This is the front left corner post of a wheeled inspection cell's frame, and a guard door hangs on it. Heights are from the frame's underside.
- The frame is 1750 mm high. Steel rails, 40 mm square, meet the post from the right and from the rear, centred at 20, 635 and 1730 mm, their outer faces flush with the post's. One more meets it from the rear, centred at 430 mm and set in by 2 mm.
- Panels and door start 45 mm from the corner's outer faces.
- Three hinges lie on the front face at 727.5, 1182.5 and 1637.5 mm. Each has two M5 screws, 14 mm above and below its middle, on the post's centreline.
- The door weighs 10 kg, with its centre 411 mm from the hinge line.
- The cell is trucked between sites and used in dry halls.
- Five a year.

The rails decide the section: square steel tube, 40 x 40 x 2 mm, lies flush with them, welds to them and stays inside the 45 mm corner. It is sawn square to 1750 mm, the frame's full height, and is powder coated with the welded frame.

The door hardly loads it. 100 N at 411 mm is 41 N m, which the outer hinges, 910 mm apart, take as 45 N each. Both sit 92.5 mm from a rail, so little bending reaches the free length.

What needs care is the thread. A 2 mm wall holds only two and a half turns of M5, so the front wall gets six 7 mm holes for M5 rivet nuts, in pairs 28 mm apart at the three hinge heights. The rear wall stays whole.

CAD program (CadQuery, mm):

```python
"""Hinge post."""

import cadquery as cq

HEIGHT = 1900
TUBE, TUBE_WALL, TUBE_R = 40, 2, 3
HALF = TUBE / 2
UNDERSIDE = 150
WAIST = 805
LINTEL = HEIGHT - TUBE
RIVET_NUT_D = 7
DOOR_MID = (WAIST + LINTEL) / 2
HINGE_Z = [DOOR_MID + 455 * k for k in (-1, 0, 1)]
LEAF_HOLES = (-14, 14)


def bar(width, radius):
    return (
        cq.Workplane("XY")
        .rect(width, width)
        .extrude(HEIGHT - UNDERSIDE)
        .edges("|Z")
        .fillet(radius)
    )


piece = bar(TUBE, TUBE_R).cut(bar(TUBE - 2 * TUBE_WALL, TUBE_R - TUBE_WALL))
piece = (
    piece.copyWorkplane(cq.Workplane("XZ", origin=(0, -HALF, 0)))
    .pushPoints([(0, z + dz - UNDERSIDE) for z in HINGE_Z for dz in LEAF_HOLES])
    .hole(RIVET_NUT_D, 2 * TUBE_WALL)
)

result = piece
```
